The claws of a toy gripper are hard, smooth ABS and need a lining that holds round objects of 16 to 35 mm and up to 50 g. Each claw presses with about 1.5 N.

The claw's bare face is 8.6 high. Its line, as distance back from the tip and out from the plane where the claws meet, runs through these corners: (0, 1.0); (3.6, 1.0), rounded to 1.5; (12.2, 8.2), a hollow of radius 11; (22.3, 5.4). When the gripper shuts, the two linings should just touch at the tips.

Children will pick at the edges, and the lining must not peel or lose its shape in the hollow. Both claws use the same piece: 60,000 a year.

Carrying 50 g between two faces at 1.5 N needs a friction of 0.49 / (2 × 1.5) = 0.16. Rubber gives several times that, even when dusty.

The gap at the tips sets the thickness at 1 mm. A flat strip cut from sheet would be simpler, but bending it round the knee near the tip strains its faces by about 25%, and it would keep pulling at the glue there and in the hollow. The strip is therefore moulded to the claw's line and lies on it without stress.

It is 8 mm wide, which leaves 0.3 mm of claw on each side, so fingers find no overhanging edge. It parts in its middle plane with draft both ways and is symmetrical, so one mould serves both claws. The gate is at the tip's end face, off the gripping surface.

CAD program (CadQuery, mm):

```python
"""Grip strip."""

from math import cos, radians, sin
import cadquery as cq


def polar(start, length, angle):
    return start[0] + length * cos(radians(angle)), start[1] + length * sin(radians(angle))


DRAFT = 0.6
STRIP_W, STRIP_T = 8, 1
JAW = (4, 11, 10)
TOE_IN = 40
HEEL = 15
TIP_R = 2.5
HOLLOW_R = 10

# Corners of the rubber's face: x back from the tip, y outward
knee = (JAW[0], 0)
hollow = polar(knee, JAW[1], TOE_IN)
end = polar(hollow, JAW[2], -HEEL)

# Centres of the two bends, shared by the face and the back of the strip
tip_centre = polar(knee, TIP_R / cos(radians(TOE_IN / 2)), 90 + TOE_IN / 2)
hollow_centre = polar(hollow, HOLLOW_R / cos(radians((TOE_IN + HEEL) / 2)), (TOE_IN - HEEL) / 2 - 90)


def tip_arc(depth):
    """Start, middle and end of the bend at the knee, so far behind the rubber's face."""
    return [polar(tip_centre, TIP_R - depth, a) for a in (-90, TOE_IN / 2 - 90, TOE_IN - 90)]


def hollow_arc(depth):
    """Start, middle and end of the bend at the hollow, so far behind the rubber's face."""
    return [polar(hollow_centre, HOLLOW_R + depth, 90 + a) for a in (TOE_IN, (TOE_IN - HEEL) / 2, -HEEL)]


def make_grip_strip():
    """Lines the jaw; origin at its tip, in its middle plane."""
    tip, bend = tip_arc(0), hollow_arc(0)
    back_tip, back_bend = tip_arc(STRIP_T), hollow_arc(STRIP_T)
    return (
        cq.Workplane("XY")
        .moveTo(0, 0)
        .lineTo(*tip[0])
        .threePointArc(tip[1], tip[2])
        .lineTo(*bend[0])
        .threePointArc(bend[1], bend[2])
        .lineTo(*end)
        .lineTo(*polar(end, STRIP_T, 90 - HEEL))
        .lineTo(*back_bend[2])
        .threePointArc(back_bend[1], back_bend[0])
        .lineTo(*back_tip[2])
        .threePointArc(back_tip[1], back_tip[0])
        .lineTo(0, STRIP_T)
        .close()
        .extrude(STRIP_W / 2, taper=DRAFT)
        .mirror("XY", union=True)
    )


result = make_grip_strip()
```
